A robot's thigh is two servos, hip and knee, held between two side parts. Design one side part that fits inside and outside, on both legs.

Datum: knee axis, x backward, y up. The hip axis is at (0, 65) and has a 13 mm collar round it, as the knee axis has; the collars stand 0.5 mm off the servo faces. M2 threads of the hip servo are at (8, 37), (-8, 37) and (8, 53.5). Those of the knee servo are at (-7.1, 28.3) and (-20.9, 20.3).

Plugs of 6 x 3.4 mm enter the hip servo at (4.5, 46.5), long side upright. One enters the knee servo at (-5.3, 18.3), long side leaning 30 degrees forward; a spare socket beside it, at (-13.1, 13.8), stays open too.

Yoke arms swing past 3.25 mm off the servo faces, so part and screw heads (1.6 mm) must stay under that. The shin's side plates swing in the part's own layer: with the knee bent to its full 150 degrees they stand behind the thigh, their near edge running from (10.8, 12.9) up through (15.3, 35.4). The servos work against each other with up to 1.37 N m. The robot weighs 1.5 kg. Quantity: 4,000 a year.

With 3.25 mm of room and 1.6 mm taken by screw heads, a flat 1.2 mm plate fits and leaves 0.45 mm. It is laser cut from 5052 aluminium, with no bends, so the same plate fits either side of either leg.

Strength is not the limit. Each of the two plates carries half of 1.37 N m. Between the two servos' screws the plate is about 21 mm wide: 690 N mm / (1.2 x 21² / 6) = 8 MPa.

The five screw holes are 2.3 mm, a close fit on 2 mm screws, because the clamped plates hold the angle between the servos.

Round the knee axis the plate ends in a 10.5 mm radius, with a 13.8 mm hole over the collar. Above that its rear edge is drawn in, which keeps it about 3 mm clear of the shin's plates at full bend. At the top it stops 7.5 mm short of the hip axis and so clears that collar by 1 mm. Three windows, one of them for the spare socket, let plugs in after the thigh is closed.

CAD program (CadQuery, mm):

```python
"""Thigh plate."""

import math
import cadquery as cq

THIGH = 65
KNEE_TILT = 30
NOSE = 10.5
TAIL = 30.5
MID = 11.5
FAR = 28
HOLE_Y = 8
COLLAR_D = 13
SOCKETS = [(18.5, 4.5), (18.5, -4.5)]
PLUG_L = 6
PLUG_W = 3.4
SNUG = 2.3  # where a pattern of 2 mm screws clamps a joint's torque; at the laser's least it is ISO 273 fine
SHEET = 1.2


def turned(point, angle):
    c, s = math.cos(math.radians(angle)), math.sin(math.radians(angle))
    return point[0] * c - point[1] * s, point[0] * s + point[1] * c


def shifted(points, x=0, y=0):
    return [(p[0] + x, p[1] + y, *p[2:]) for p in points]


def outline(corners):
    """A closed wire through corners (x, y) or (x, y, radius)."""
    spots, legs = [cq.Vector(*c[:2]) for c in corners], []
    for k, (spot, corner) in enumerate(zip(spots, corners)):
        back, on = (spots[k - 1] - spot).normalized(), (spots[(k + 1) % len(spots)] - spot).normalized()
        radius, half = corner[2] if len(corner) > 2 else 0, math.acos(back.dot(on)) / 2
        reach, crown = radius / math.tan(half), radius / math.sin(half) - radius
        legs.append((spot + back * reach, spot + (back + on).normalized() * crown, spot + on * reach))
    wire = cq.Workplane("XY").moveTo(legs[-1][2].x, legs[-1][2].y)
    for before, leg in zip(legs[-1:] + legs, legs):
        if (leg[0] - before[2]).Length > 1e-5:
            wire = wire.lineTo(leg[0].x, leg[0].y)
        if (leg[2] - leg[0]).Length > 1e-5:
            wire = wire.threePointArc((leg[1].x, leg[1].y), (leg[2].x, leg[2].y))
    return wire.close()


def round_end(before, radius, after):
    """Two corners that take an outline anticlockwise round a circle about the origin."""
    start, end = (math.atan2(p[1], p[0]) + way * math.acos(radius / math.hypot(*p[:2])) for p, way in ((before, 1), (after, -1)))
    sweep = (end - start) % math.tau
    return [(*turned((radius / math.cos(sweep / 4), 0), math.degrees(start + k * sweep / 4)), radius) for k in (1, 3)]


CENTRE = [(0, 0)]


def window(socket):
    return shifted([(x * (PLUG_L / 2 + 0.5), y * (PLUG_W / 2 + 0.4), 0.6) for x, y in ((-1, -1), (1, -1), (1, 1), (-1, 1))], *socket)


def on_knee_servo(points):
    return [(*turned(p, 90 + KNEE_TILT), *p[2:]) for p in points]


LEG_SERVO_SCREWS = [(FAR, -HOLE_Y), (FAR, HOLE_Y), (MID, -HOLE_Y)]
THIGH_SCREWS = [(-y, THIGH - x) for x, y in LEG_SERVO_SCREWS] + on_knee_servo(LEG_SERVO_SCREWS[:2])

rear = [(6.5, 18, 8), (11.2, 32, 8), (11.2, THIGH - 7.5, 2), (2.5, THIGH - 7.5, 2), (-1, THIGH - 13, 3), (-1, THIGH - 22, 3), (-11, THIGH - 25, 2), (-11, 32, 1)]
front = on_knee_servo([(TAIL + 0.7, 0, 1), (TAIL + 0.7, 11, 2)])
plate = (
    outline(rear + front + round_end(front[-1], NOSE, rear[0]))
    .extrude(SHEET)
    .pushPoints(CENTRE)
    .circle((COLLAR_D + 0.8) / 2)
    .cutThruAll()
    .pushPoints(THIGH_SCREWS)
    .circle(SNUG / 2)
    .cutThruAll()
)
for corners in [on_knee_servo(window(socket)) for socket in SOCKETS] + [[(y, THIGH - x, r) for x, y, r in window(SOCKETS[0])]]:
    plate = plate.cut(outline(corners).extrude(SHEET))

result = plate
```
